Staff drive a treatment couch from a flat keypad on each side of its housing. This part carries the keypad and lets it be taken off with its cable.

Datum: the keypad's centre on the housing's upright face, y upward.

- The keypad is 278 × 88 mm and is stuck on with foam tape.
- Its cables come out at the centre, through a 22 mm hole in the housing.
- The housing's flat face ends at y = 48 above, y = −96 below and 158 mm to one side. Toward that side, 93 to 127 mm from the centre, an opening for a rail cuts into it from below, up to y = −67.
- The housing is 2 mm sheet. Inside, a plate lies against it from y = −53 to −33, and no screw may enter there. Nor may one enter the block under that plate, which stands 1 mm behind the sheet, 80 to 140 mm from the centre toward the rail's side.
- The part must come off from outside with the keypad on.
- Load: a firm push on any key. Wiped with disinfectant daily.
- Two per couch, 200 a year.

The housing backs the whole part up, so a flat sheet is enough: a key press goes straight through. It is cut from 2 mm DC01 and painted.

The sheet is 308 × 112 mm with 6 mm corners. It stops at y = 48, where the housing starts to bend, and at y = −64, 3 mm above the rail's opening. Below the keypad it has a 20 mm strip, so the screws stay reachable with the keypad stuck on.

Two M3 button screws sit in that strip at x = ±142, y = −57. At that height their tips pass 2.5 mm under the plate inside the housing. The one on the rail's side passes the block with 0.5 mm to spare, so neither screw may move inward. A 22 mm hole in the middle matches the housing's, and lets the cables through.

The top edge has no screw of its own. It relies on the sheet being flat, which is the price of having all fixings below the keys.

The model, in FreeCAD:

```python
"""Keypad bezel."""

import FreeCAD as App
import Part
from FreeCAD import Vector

Z = Vector(0, 0, 1)

CLEARANCE = 3.4

HOUSING_THICK = 2
KEYPAD_AT = (760, 530)
KEYPAD_HOLE = 22
BEZEL = ((606, 914), (466, 578))
BEZEL_SCREWS = [Vector(x, 473 - KEYPAD_AT[1], HOUSING_THICK) for x in (-142, 142)]


def make_keypad_bezel():
    xs, ys = [[limit - at for limit in limits] for limits, at in zip(BEZEL, KEYPAD_AT)]
    bezel = Part.makeBox(xs[1] - xs[0], ys[1] - ys[0], HOUSING_THICK, Vector(xs[0], ys[0], 0))
    corners = [e for e in bezel.Edges if e.BoundBox.ZLength > HOUSING_THICK / 2]
    bezel = bezel.makeFillet(6, corners)

    holes = [Part.makeCylinder(KEYPAD_HOLE / 2, HOUSING_THICK + 2, Vector(0, 0, -1), Z)]
    for seat in BEZEL_SCREWS:
        holes.append(Part.makeCylinder(CLEARANCE / 2, HOUSING_THICK + 2, seat - Z * (HOUSING_THICK + 1), Z))
    return bezel.cut(holes)


result = make_keypad_bezel()
Part.show(result)
```
